This drawer carries a waste water tank and a litter bin, slides out 190 mm to the left and is rinsed often. Datum: robot centre on the floor, x forward, y left, z up.

- Slides bolt to it at x −134 and 100.5, M3, at y 68 and 140, z 173.5. They are 17 mm high.
- Floor underside z 144. Tank: x −140 to 5, y 11 to 156, its upright corners rounded to 14 mm, stepped in beside the slides. Bin: x 12 to 106, y 54 to 160, stepped likewise.
- Locating pegs (4.2 mm holes): x −92, −12 at y 84; x 9.8 at y 64, 104.
- The door's inner bosses end at y 161: 3.5 mm screws at x −120, 85, z 172, 250, and 2.9 mm screws at x −21.5, 9.5, z 316.8. The inner face of its curved skin is at y 171 where x is −134, and at y 179.6 where x is 100.5.
- A latch slides between door and tray at x −6, up to z 325. It holds the drawer against the bin's soft gasket.

Contents and fittings weigh about 55 N. One per robot, 2,000 a year.

Dirty water will spill here, so the tray is 1 mm stainless 304, laser cut and bent from one blank. The folds give the stiffness that the thin floor lacks.

Flanges at both ends rise to z 182.5 and bolt to the slides. Low lips, 8 mm high, edge the floor on the inside. There are two, because the bin's bay is shallower than the tank's.

The latch pulls near the top while the slides hold near the bottom, so the drawer front wants to tilt. The outer flange therefore rises to z 262 behind the door, with a tongue to z 321 that backs the latch. Each end flange also runs on into a post. The post's tab fills a corner cut from the outer flange and takes the door's upper screw, which ties the latch load down to the slides.

The end flanges are bent after the tall one, so that they swing these tabs into its corners.

The part in FreeCAD (millimetres):

```python
"""Left tray."""

import math
import FreeCAD as App
import Part
from FreeCAD import Vector

HEIGHT = 385
LID_Z = 322
GRIP_X = -6
FRONT_X = 110.5
REAR_X = -144
STANDOFF_HOLE = 4.2
WASTE_X = -52
TRAY_Z = 144
TRAY_T = 1
TRAY_Y = 161
TRAY_WALL_Z, POST_Y, POST_DEPTH, POST_TAB = 262, (155, 162), 14, (8, 24, 6)  # rear and front post of a tray; its tab's reach past the screw, height and gap to the wall
WASTE_TANK = (-140, 5, 11, 155.8)
BIN = (12, 106.5, 54, 159.9)
RUNNER = (17, 10, 278)
RUNNER_Z = (154.5, 173.5)
RUNNER_END = 152

AXES = {"x": Vector(1, 0, 0), "y": Vector(0, 1, 0), "z": Vector(0, 0, 1)}


def grid(us, vs):
    return [(u, v) for u in us for v in vs]


def both(value, about=0):
    return about - value, about + value


def across(axis, at, u, v):
    """The point (u, v) of the plane that crosses an axis."""
    return {"x": Vector(at, u, v), "y": Vector(u, at, v), "z": Vector(u, v, at)}[axis]


def rect(u0, u1, v0, v1, r=0):
    return [(u0, v0, r), (u1, v0, r), (u1, v1, r), (u0, v1, r)]


def bent(u, v, u_end, v_end, t):
    """The section of bent sheet: its outer faces meet at (u, v), and its legs run to u_end and v_end."""
    inner_u = u + math.copysign(t, u_end - u)
    return [(u, v_end), (u, v, 2 * t), (u_end, v), (u_end, v + t), (inner_u, v + t, t), (inner_u, v_end)]


def prism(corners, axis, start, end):
    """An outline through corners (u, v) or (u, v, radius), drawn along an axis."""
    points = [across(axis, start, *c[:2]) for c in corners]
    bends = []
    for i, (point, corner) in enumerate(zip(points, corners)):
        radius = corner[2] if len(corner) > 2 else 0
        if not radius:
            bends.append([point])
            continue
        a = (points[i - 1] - point).normalize()
        b = (points[(i + 1) % len(points)] - point).normalize()
        half = a.getAngle(b) / 2
        first = point + a * (radius / math.tan(half))
        last = point + b * (radius / math.tan(half))
        middle = point + (a + b).normalize() * (radius / math.sin(half) - radius)
        bends.append([first, middle, last])
    edges = []
    for bend, following in zip(bends, bends[1:] + bends[:1]):
        if len(bend) == 3:
            edges.append(Part.Arc(*bend).toShape())
        edges.append(Part.LineSegment(bend[-1], following[0]).toShape())
    return Part.Face(Part.Wire(edges)).extrude(AXES[axis] * (end - start))


def holes(points, d, axis, start, end):
    return [Part.makeCylinder(d / 2, end - start, across(axis, start, u, v), AXES[axis]) for u, v in points]


DOOR_SCREWS, TONGUE_SCREWS = grid((-120, 85), (172, 250)), grid(both(15.5, GRIP_X), [LID_Z - 5.2])
CARRIER_HOLES = grid((12, 84), [0])
TRAY_TOP, TRAY_X = TRAY_Z + TRAY_T, (REAR_X + RUNNER[1], FRONT_X - RUNNER[1])
WASTE_PEGS = grid(both(40, WASTE_X), [84])
BIN_PEGS = grid([BIN[0] - 2.2], (64, 104))


def turn_up(axis, edge, inward, top, start, end):
    """A flange of a tray along an axis, with its outer face at edge."""
    return prism(bent(edge, TRAY_Z, edge + 5 * inward, top, TRAY_T), axis, start, end)


def tray_post(part, edge, inward, flange_top, near, screw_x):
    """A side flange runs on into a post, whose tab takes an upper screw of the door: it ties the latch to the slides."""
    (reach, high, gap), root, foot = POST_TAB, TRAY_Y + TRAY_T, TRAY_Z + 5
    end, low, far, lap = screw_x + inward * reach, TRAY_WALL_Z - high, near + POST_DEPTH, TRAY_Y - 12
    part = part.cut(prism(rect(end + inward * gap, edge - inward * gap, low - gap, HEIGHT, 3), "y", TRAY_Y - TRAY_T, TRAY_Y))
    shoulder = [(root, low - 3, 1), (near, low - 3, 2)] if near < root else []
    corners = [(lap, foot), (far, foot, 2), (far, TRAY_WALL_Z, 2), (root, TRAY_WALL_Z), *shoulder, (near, flange_top, 3), (lap, flange_top)]
    post = prism(corners, "x", edge, edge + inward * TRAY_T)
    tab = prism(bent(edge, TRAY_Y - TRAY_T, end, root + 1, TRAY_T), "z", low, TRAY_WALL_Z)
    return part.fuse([post, tab])


def tray(bays, pegs):
    """Each bay is (from x, to x, its lip's distance from the middle)."""
    (x0, x1), bend, out = TRAY_X, 2 * TRAY_T, TRAY_Y
    pads = []
    for a, b, lip in bays:
        pads.append(prism(rect(max(a, x0 + bend), min(b, x1 - bend), lip + bend, out - bend), "z", TRAY_Z, TRAY_TOP))
        pads.append(turn_up("x", lip, 1, TRAY_Z + 8, a + 12, b - 12))
    runner_z = RUNNER_Z[1]
    pads.append(turn_up("y", x0, 1, runner_z + 9, bays[0][2] + 6, out - 6))
    pads.append(turn_up("y", x1, -1, runner_z + 9, bays[-1][2] + 6, out - 6))
    pads.append(turn_up("x", out, -1, TRAY_WALL_Z, x0 + 6, x1 - 6))
    latch = [(GRIP_X - 40, TRAY_WALL_Z), (GRIP_X + 40, TRAY_WALL_Z), (GRIP_X + 22, LID_Z - 1, 5), (GRIP_X - 22, LID_Z - 1, 5)]
    pads.append(prism(latch, "y", out - TRAY_T, out))  # backs the latch
    part = pads[0].fuse(pads[1:])
    for edge, inward, near, (screw_x, _) in zip(TRAY_X, (1, -1), POST_Y, DOOR_SCREWS[1::2]):
        part = tray_post(part, edge, inward, runner_z + 9, near, screw_x)
    part = part.removeSplitter()
    cuts = holes([(RUNNER_END - along, runner_z) for along, _ in CARRIER_HOLES], 3.4, "x", x0, x1)  # for the slides
    cuts += holes(DOOR_SCREWS, 4, "y", out - TRAY_T, out)
    cuts += holes(TONGUE_SCREWS, 3.4, "y", out - TRAY_T, out)
    cuts += holes(pegs, STANDOFF_HOLE, "z", TRAY_Z, TRAY_TOP)
    return part.cut(cuts).removeSplitter()


result = tray([(TRAY_X[0], WASTE_TANK[1] + 1, 10.5), (WASTE_TANK[1] + 1, TRAY_X[1], BIN[2] - 2)], WASTE_PEGS + BIN_PEGS)
Part.show(result)
```
